Three toothed belts in each robot run over idlers that have to be drawn away from their motors and then stay put. Please design the piece that guides and pushes an idler; we need 900 a year.

Datum is the idler's axis at mid-adjustment, on a flat metal wall at least 6 mm thick. The motor lies toward −x. The idler's M5 screw passes through a slot in the wall and can shift 2 mm either way along x. It ends in a steel nut that lies on the wall's other face: 6 mm thick, 10 mm wide, from x = −11 to x = +5, its corners rounded to 1 mm. The nut must not turn while the screw is run in.

Belt tension pulls the idler toward the motor with up to 250 N. The fitter works with a small key from the motor's side. A cover passes 7 mm off the wall, so nothing may stand out further. Dry indoor air.

The nut needs two things: flanks that stop it turning, and a push along x. A fork does both. I mill it from 6061, 24 x 18 mm and 6 mm thick, level with the nut and 1 mm clear of the passing cover.

The throat is 10.2 mm wide for the 10 mm nut. It ends at x = −15, 2 mm behind the nut's rearmost position. The legs reach x = −2, so they still overlap the nut by 7 mm when it is fully drawn out.

An M3 jack screw runs through the 11 mm of solid behind the throat. At 250 N its core of about 5 mm² sees 50 N/mm², and the key reaches it from the motor's side. Two countersunk M3 screws hold the fork to the wall, since raised heads would meet the cover. They sit 5.2 mm either side of the jack screw, which leaves 2 mm of metal between the holes.

The model, in CadQuery:

```python
"""Tension fork. Its legs keep the idler's nut from turning, and its jack screw pushes the nut away from the motor."""

import cadquery as cq

CLEAR = {3: 3.4, 4: 4.5, 5: 5.5, 6: 6.6, 8: 9}
SUNK_HEAD = 2.24  # ISO 10642, in diameters
IDLER_NUT_X, IDLER_NUT_W, FORK_T = (-11, 5), 10, 6  # nut and fork lie about the idler, with -x toward the motor
FORK_X = (-26, -2)
FORK_W = 18
FORK_THROAT = -15
FORK_SCREWS = [(-20.5, -5.2), (-20.5, 5.2)]

throat = (
    cq.Workplane("XY", origin=(FORK_THROAT, 0, 0))
    .box(IDLER_NUT_X[1] - FORK_THROAT, IDLER_NUT_W + 0.2, FORK_T, centered=(False, True, False))
    .edges("|Z")
    .fillet(3)
)

jack_screw = (
    cq.Workplane("YZ", origin=(FORK_X[0], 0, FORK_T / 2))
    .circle(3 / 2)
    .extrude(FORK_THROAT - FORK_X[0])
)

fork = (
    cq.Workplane("XY", origin=(FORK_X[0], 0, 0))
    .box(FORK_X[1] - FORK_X[0], FORK_W, FORK_T, centered=(False, True, False))
    .edges("|Z")
    .fillet(1)
    .cut(throat)
    .faces(">Z")
    .workplane(origin=(0, 0, FORK_T))
    .pushPoints(FORK_SCREWS)
    .cskHole(CLEAR[3], SUNK_HEAD * 3, 90)
    .cut(jack_screw)
)

result = fork
```
